Between a rotary union and the back plate of a print head, this part centres the head and passes its clamping force. The union's face (z = 0) is the end of a 40 mm spigot, 5 mm high over an 84 mm collar and bored 20 mm; on a 31.5 mm circle it has four M5 screws passing at 45° and its odd multiples, and at 90° a 5 mm dowel that stands 14.5 mm proud and must enter the 8 mm back plate by at least 4 mm. The plate has a 20 mm bore. The head weighs up to 10 kg with its centre within 90 mm of that face's middle and is swung at up to 3 g, so 27 N m; the screws pull 5 kN each. Build 40 a year.

Everything here is concentric, so it is a turned part, in 6061, with five holes drilled in a jig.

Toward the union a 40.02 mm recess, 3 mm deep, fits over the spigot. Since the spigot is 5 mm high, the rim stops 2 mm short of the collar, and the adapter bears only on the spigot's end. There the screws press 20 kN on a ring of 40 / 20 mm, which starts to open at 20,000 x (40² + 20²) / (8 x 40) = 125 N m, far above 27.

Toward the head a 19.98 mm spigot, 6 mm high, centres the plate without coming through it. The body is 10 mm thick, so 4.5 mm of the dowel still reaches the plate. Its hole is an easy 5.2 mm: the dowel clocks the head itself, and a tight fit here would fight the spigots. A 14 mm bore lightens the middle.

The model, in OpenSCAD:

```openscad
// Adapter.

$fn = 96;
eps = 0.01;

PRESS = 0.02;  // here it is play, for sliding fits: the recess is this much over 40 mm, and the head's spigot this much under 20 mm

FLANGE_PCD = 31.5;
FLANGE_SPIGOT = 40;
ADAPTER_D = 63;
ADAPTER_T = 10;
HEAD_SPIGOT = [20, 6];
BORE_D = 14;
HEAD_SCREW_D = 5.5;
HEAD_PIN_D = 5.2;

SPIGOT_D = HEAD_SPIGOT[0] - PRESS;  // centres the head; the rotary union's dowel clocks it
SPIGOT_END = ADAPTER_T + HEAD_SPIGOT[1];

// [diameter, z] corners
ADAPTER_PROFILE = [
    [SPIGOT_D - 1, SPIGOT_END],
    [SPIGOT_D, SPIGOT_END - 0.5],
    [SPIGOT_D, ADAPTER_T],
    [ADAPTER_D - 1, ADAPTER_T],
    [ADAPTER_D, ADAPTER_T - 0.5],
    [ADAPTER_D, -2.5],
    [ADAPTER_D - 1, -3],
    [FLANGE_SPIGOT + 1, -3],
    [FLANGE_SPIGOT + PRESS, -2.5],
    [FLANGE_SPIGOT + PRESS, 0],
    [BORE_D, 0],
    [BORE_D, SPIGOT_END],
];

// A piece revolved from [diameter, z] corners.
module turned(profile) {
    rotate_extrude()
        polygon([for (p = profile) [p[0] / 2, p[1]]]);
}

// A hole through the plate, on the flange's pitch circle.
module flange_hole(d, angle) {
    rotate([0, 0, angle])
        translate([FLANGE_PCD / 2, 0, -eps])
            cylinder(d = d, h = ADAPTER_T + 2 * eps);
}

difference() {
    turned(ADAPTER_PROFILE);

    // head screws
    for (angle = [45 : 90 : 315])
        flange_hole(HEAD_SCREW_D, angle);

    // head pin
    flange_hole(HEAD_PIN_D, 90);  // the dowel passes freely to the back plate
}
```
